An airspeed probe, a straight brass tube of 4 mm diameter, leaves the underside of a drone's nose pointing dead ahead. The skin there is 1.2 mm ABS and slopes at about 24° to the probe. It has a 20.5 mm round hole, cut square to its surface, and the probe's axis crosses the outer surface close to the hole's centre. We need a piece that closes this hole, holds the probe parallel to the fuselage axis and leaves the outside smooth. The probe has a hose branch near its rear end, so it is pushed in from inside the nose, and is fixed for good. It sees light knocks in handling, sun and outdoor air from −10 to +40 °C. Plan for 100 a year, one per aircraft.

Passing straight through the skin, the tube would need an oval hole about 10 mm long and would be held over only 1.2 / sin 24° = 3 mm. That is too short to keep it pointing ahead.

A round plug of 20.2 mm fills the hole instead, with a slanted 4.2 mm bore. The bore runs more than 11 mm inside the plug before it leaves through the side, which gives the glue enough length to hold the probe's direction. The round hole doesn't set that direction, though: the plug can turn in it, and each degree of turn swings the probe about 0.9° sideways. A key would stop the turning, but with 0.3 mm of play in a skin only 1.2 mm thick, the plug could still tip by about 7°. So plug and probe are glued in together, in a printed cradle that fits the underside of the nose. Until the glue has set, a groove in the cradle holds the probe's front end parallel to the fuselage axis, and its curved face keeps the plug flush. The groove is open at the top and the cradle is waxed only round the plug, clear of the probe's pressure holes, so it comes off downward and serves for the next aircraft.

The outer face is cut to the nose's own curve, so it finishes flush and can be painted with the skin, once the cradle's wax is wiped off with a wax remover that is safe for ABS. The plug reaches 14 mm inward.

A slanted bore and a doubly curved face would take several set-ups to machine. Printed in PA12, both come in one step without a tool.

The model, in build123d:

```python
"""Pitot bush, drawn at its place in the aircraft: y runs from the nose's tip aft, z up from the floor. The hole's centre lies at x = 0, y = 66, z = 291.3."""

import math
from bisect import bisect
from functools import cache
from build123d import *

FUSELAGE_ROWS = [(0, 0, 346, 346, 2.1, 2.1), (15, 20, 368, 322, 2.1, 2.1), (60, 42, 399, 294, 2.15, 2.2), (150, 73, 441, 264, 2.2, 2.3),
                 (300, 109, 476, 240, 2.3, 2.5), (450, 128, 489, 231, 2.4, 2.6), (600, 131, 490, 231, 2.5, 2.6), (800, 121, 478, 239, 2.7, 2.6),
                 (1000, 104, 459, 248, 2.85, 2.6), (1200, 86, 438, 254, 2.9, 2.6), (1400, 70, 418, 258, 2.85, 2.6), (1650, 54, 394, 262, 2.6, 2.45),
                 (1900, 43, 371, 267, 2.3, 2.25), (2160, 36, 345, 273, 2, 2)]
CHINE_Z, TAIL_Z = 346, 309
SPLIT_Y = 1345
TAIL_END = 2160
PITOT_Z, PITOT_LENGTH, PITOT_D, PITOT_BUSH_Y, PITOT_BUSH_D = 292, 108, 4, 66, 20


def curve(rows, warp=float):
    """The values of rows at any station, on a natural cubic spline."""
    knots = [warp(row[0]) for row in rows]
    steps = [b - a for a, b in zip(knots, knots[1:])]
    columns, bends = list(zip(*rows))[1:], []
    for values in columns:
        upper, right = [0], [0]
        for i in range(1, len(steps)):
            pivot = 2 * (steps[i - 1] + steps[i]) - steps[i - 1] * upper[-1]
            turn = (values[i + 1] - values[i]) / steps[i] - (values[i] - values[i - 1]) / steps[i - 1]
            upper.append(steps[i] / pivot)
            right.append((6 * turn - steps[i - 1] * right[-1]) / pivot)
        bend = [0] * len(knots)
        for i in range(len(steps) - 1, 0, -1):
            bend[i] = right[i] - upper[i] * bend[i + 1]
        bends.append(bend)

    def at(station):
        i = min(max(bisect(knots, warp(station)) - 1, 0), len(steps) - 1)
        b = (warp(station) - knots[i]) / steps[i]
        a = 1 - b
        return [a * v[i] + b * v[i + 1] + ((a**3 - a) * m[i] + (b**3 - b) * m[i + 1]) * steps[i] ** 2 / 6 for v, m in zip(columns, bends)]
    return at


def spaced(first, last, count, power=1):
    """Stations from first to last, evenly spaced in their root of that power."""
    return [(first ** (1 / power) + (last ** (1 / power) - first ** (1 / power)) * k / count) ** power for k in range(count + 1)]


def normal(surface, u, t):
    return (surface(u + 0.01, t) - surface(u - 0.01, t)).cross(surface(u, t + 1e-4) - surface(u, t - 1e-4)).normalized()


def lifted(surface, u, t, out, axis):
    """The point that lies out beyond the surface, in the same section."""
    if not out:
        return surface(u, t)
    way = normal(surface, u, t)
    way -= axis * way.dot(axis)
    return surface(u, t) + way * (out / way.dot(way))


def facing(point, up, ahead):
    """A place with its z along up and its y toward ahead."""
    return Location(Plane(point, x_dir=Vector(ahead).cross(Vector(up)), z_dir=up))


def rod(place, d, z0, z1):
    return place * Solid.make_cylinder(d / 2, z1 - z0, Plane((0, 0, z0)))


Y_AXIS = Vector(0, 1, 0)
ALONG_Y = Rot(-90, 0, 0)
FUSELAGE = curve(FUSELAGE_ROWS, math.sqrt)


def chine(y):
    return CHINE_Z + (TAIL_Z - CHINE_Z) * max(y - SPLIT_Y, 0) / (TAIL_END - SPLIT_Y)


def hull_surface(y, turn):
    half, top, bottom, full_top, full_bottom = FUSELAGE(y)
    across, up, middle = math.cos(turn), math.sin(turn), chine(y)
    full, high = (full_top, top - middle) if up > 0 else (full_bottom, middle - bottom)
    reach = (abs(across) ** full + abs(up) ** full) ** (-1 / full)
    return Vector(half * across * reach, y, middle + high * up * reach)


def hull(y, turn, depth=0):
    """A point depth under the fuselage's outside; turn runs from the left chine over the top."""
    return lifted(hull_surface, y, turn, -depth, Y_AXIS)


def on_hull(y, degrees, ahead=(0, 1, 0)):
    return facing(hull(y, math.radians(degrees)), normal(hull_surface, y, math.radians(degrees)), ahead)


def hull_stations(y0, y1):
    return spaced(y0, y1, max(4, round((math.sqrt(y1) - math.sqrt(y0)) * 1.1)), 2)


@cache
def hull_solid(y0, y1, depth=0):
    rings = [Edge.make_spline([hull(y, k * math.pi / 20, depth) for k in range(40)], periodic=True, parameters=list(range(41))) for y in hull_stations(y0, y1)]
    return Solid.make_loft([Wire([ring]) for ring in rings])


PITOT_BUSH = on_hull(PITOT_BUSH_Y, -90)

# The round hole lets the plug turn and tip: a cradle under the nose holds plug and probe while the glue sets
bore = Pos(0, 0, PITOT_Z) * ALONG_Y
with BuildPart() as bush:
    add(rod(PITOT_BUSH, PITOT_BUSH_D + 0.2, -14, 2))
    add(hull_solid(PITOT_BUSH_Y - 25, PITOT_BUSH_Y + 35), mode=Mode.INTERSECT)
    add(rod(bore, PITOT_D + 0.2, 0, PITOT_LENGTH), mode=Mode.SUBTRACT)

result = bush.part
```
